A hydraulic cylinder raises a crane's boom by pulling on this eye at the boom's side. Put the datum on the pin's axis, with x along the boom toward its tip and z up. The pin is 100 mm in diameter and turns in a bush of 112 mm outside diameter, 80 mm long. The cylinder's fork is 84 mm wide inside, its slot ends 108 mm behind the pin, and it swings by a few degrees. A block on the boom carries the eye on its outer face, which spans x = 108 to 240 and reaches up to z = 135. A flat plate lies on top at z = 135. A second one, 30 mm thick, leans up from behind and below at 58° and ends at (180, −180). The pull is 624 kN, or 754 at most, backward along the boom. Eight are needed yearly, for wet sites.

The pull goes straight back, away from the block, so the eye works as a tension link with its root on the block and between the two plates.

I cut it from 80 mm S355 plate. That fills the fork with 4 mm to spare, which covers rolling tolerance and paint, and gives the bush its full length: 754 kN / (100 × 80) = 94 MPa on the pin.

The eye's radius is 98 mm. It clears the end of the fork's slot by 10 mm and leaves 42 mm of steel round the 112 mm bore. Counting only 42 mm above and below, the stress is 754 kN / (84 × 80) = 112 MPa.

From the eye the outline widens forward. Its top edge is flat at 135 mm to meet the upper plate, and its lower edge runs square to the sloping one, which butts against it. Three sides are then welded, and the pull doesn't hang on one seam. It is painted orange.

CAD program (CadQuery, mm):

```python
"""Luff lug, drawn flat: x runs along the boom toward its tip, y is the brief's z, and the thickness lies evenly about z = 0.

The pin's axis, the brief's datum, is at x = 1620, y = 425.
"""

from math import asin, atan2, cos, degrees, dist, radians, sin
import cadquery as cq

LUFF_PIN_D = 100
CHEEK_T = 80
LUFF_EYE = (1620, 425)
LUFF_EYE_R = 98
LUG_TOP = 560
WING_AT = (1800, 245)
WING_SLOPE = 58
BUSH_WALL = 6
LUFF_BUSH_D = LUFF_PIN_D + 2 * BUSH_WALL


def polar(radius, angle, about=(0, 0)):
    return (about[0] + radius * cos(radians(angle)), about[1] + radius * sin(radians(angle)))


def slope(a, b):
    return degrees(atan2(b[1] - a[1], b[0] - a[0]))


def make_luff_lug():
    wing_inner = polar(-85, WING_SLOPE - 90, WING_AT)
    wing_outer = polar(90, WING_SLOPE - 90, WING_AT)
    top_left = (1600, LUG_TOP)

    # The straight flanks run tangent to the boss round the eye
    way_in = slope(top_left, LUFF_EYE) - degrees(asin(LUFF_EYE_R / dist(top_left, LUFF_EYE)))
    way_out = slope(LUFF_EYE, wing_inner) + degrees(asin(LUFF_EYE_R / dist(LUFF_EYE, wing_inner)))
    turn = (way_out - way_in) % 360
    start, middle, end = (polar(LUFF_EYE_R, way_in - 90 + turn * n / 2, LUFF_EYE) for n in range(3))

    return (
        cq.Workplane("XY")
        .moveTo(*start)
        .threePointArc(middle, end)
        .lineTo(*wing_inner)
        .lineTo(*wing_outer)
        .lineTo(1855, LUG_TOP)
        .lineTo(*top_left)
        .close()
        .moveTo(*LUFF_EYE)
        .circle(LUFF_BUSH_D / 2)
        .extrude(CHEEK_T / 2, both=True)
    )


result = make_luff_lug()
```
